Needed: the rear cross member of a chair cart's welded frame, 2,000 a year. Two tubular sockets for the push handle stand on it, and two casters hang under it.

All sizes are from the sockets' axes, which lie 202 mm either side of the centreline.
- Sockets: 36 mm outside diameter, standing upright on this part and welded to it at the foot and up the back.
- Casters: on the same axes, each in an M10 weld nut with a 12.4 mm pilot, under this part and level with the side rails' underside.
- Side rails: angles 30 x 30 x 3 mm, ledges inward and at the bottom, 500 mm over their outer faces, ending 22 mm behind the axes.
- Another cross member, the inner one, is bent from 4 mm sheet with its ledge forward. Its upright back face stands 18 mm ahead of the axes, its underside lies 1 mm below this part's, and the bend between them has an outside radius of 8 mm. It is to be welded to this part.

A 150 N push on the handle, 966 mm above the sockets' feet, puts about 72 N m into each socket. Water must not stand in the sockets.

The handle's moment decides the section. An angle in 4 mm S235 gives each socket a ledge under its foot and a wall behind it, so the weld can run up the socket as well as round it. The wall is 30 mm high, like the rails.

With its outer face flush with the rails' ends, the 4 mm wall touches the sockets' backs. The ledge is 40.5 mm deep and so reaches 0.5 mm past the next member's back face, where the two are stitch-welded.

The bend's inside radius would hold the sockets off the wall. A window 24 mm wide is therefore cut through the bend behind each one; it clears the foot and lets water out. The 12.5 mm holes take the nuts' pilots and a jig pin that centres the socket.

Laser and press brake make it without special tooling. The weld ends round the sockets need a load test on the first frame.

The model, in CadQuery:

```python
"""Rear member.

The origin is at mid-length, on the wall's outer face and the ledge's underside.
y runs forward, and the sockets' axes stand at y = 22.
"""

import cadquery as cq

WIDTH = 500
RAIL = 30  # both legs of the side rails' angle
T = 3  # the side rails' thickness
REAR_T = 4  # rear and inner members, which take the handle's moment
ROOT_CLIP = 5  # the walls' corners clear the rails' root radius, and the weld fills the gap
SPAN = WIDTH - 2 * T  # between the rails' uprights
CLEAR_SPAN = WIDTH - 2 * RAIL  # between the rails' ledges
LEG_X = 202  # legs, sockets and casters
SOCKET_D = 36
SOCKET_IN = REAR_T + SOCKET_D / 2  # from the rear face
REAR_LEDGE = REAR_T + SOCKET_D + 0.5  # reaches under the inner member's heel and is stitch-welded to it
WINDOW_W = 24  # through the rear member's bend: it clears the socket's foot and drains it
WELD_NUT_HOLE = 12.5
REAR_HOLES = [(side * LEG_X, SOCKET_IN) for side in (-1, 1)]
REAR_WINDOWS = [-LEG_X, LEG_X]


def bent_section(t, length, ledge, height):
    """Sheet bent along x: a ledge toward +y and a wall."""
    heel = 2 * t
    return (
        cq.Workplane("YZ")
        .moveTo(ledge, 0)
        .lineTo(ledge, t)
        .lineTo(heel, t)
        .tangentArcPoint((t, heel), relative=False)
        .lineTo(t, height)
        .lineTo(0, height)
        .lineTo(0, heel)
        .tangentArcPoint((heel, 0), relative=False)
        .close()
        .extrude(length / 2, both=True)
    )


t = REAR_T
ledge = REAR_LEDGE
height = RAIL
holes = REAR_HOLES
windows = REAR_WINDOWS
foot = T

heel, tab = 2 * t, RAIL - T - t

ledge_ends = cq.Workplane("XY").rarray(WIDTH, 1, 2, 1).rect(2 * RAIL, 2 * ledge).extrude(heel)
tabs = (
    cq.Workplane("XZ")
    .center(0, (heel + foot) / 2)
    .rarray(SPAN - tab, 1, 2, 1)
    .rect(tab, heel - foot)
    .extrude(-t)
)
reliefs = (
    cq.Workplane("XZ")
    .center(0, heel)
    .rarray(CLEAR_SPAN + t, 1, 2, 1)
    .circle(t / 2)
    .extrude(-t)
)
root_clips = (
    cq.Workplane("XZ")
    .center(0, foot)
    .rarray(SPAN, 1, 2, 1)
    .polygon(4, 2 * ROOT_CLIP)
    .extrude(-t)
)
bend_windows = (
    cq.Workplane("XY")
    .pushPoints([(x, heel / 2) for x in windows])
    .rect(WINDOW_W, heel)
    .extrude(heel)
)
nut_holes = cq.Workplane("XY").pushPoints(holes).circle(WELD_NUT_HOLE / 2).extrude(t)

result = (
    bent_section(t, SPAN, ledge, height)
    .cut(ledge_ends)
    .union(tabs)
    .cut(reliefs)
    .cut(root_clips)
    .cut(bend_windows)
    .cut(nut_holes)
)
```
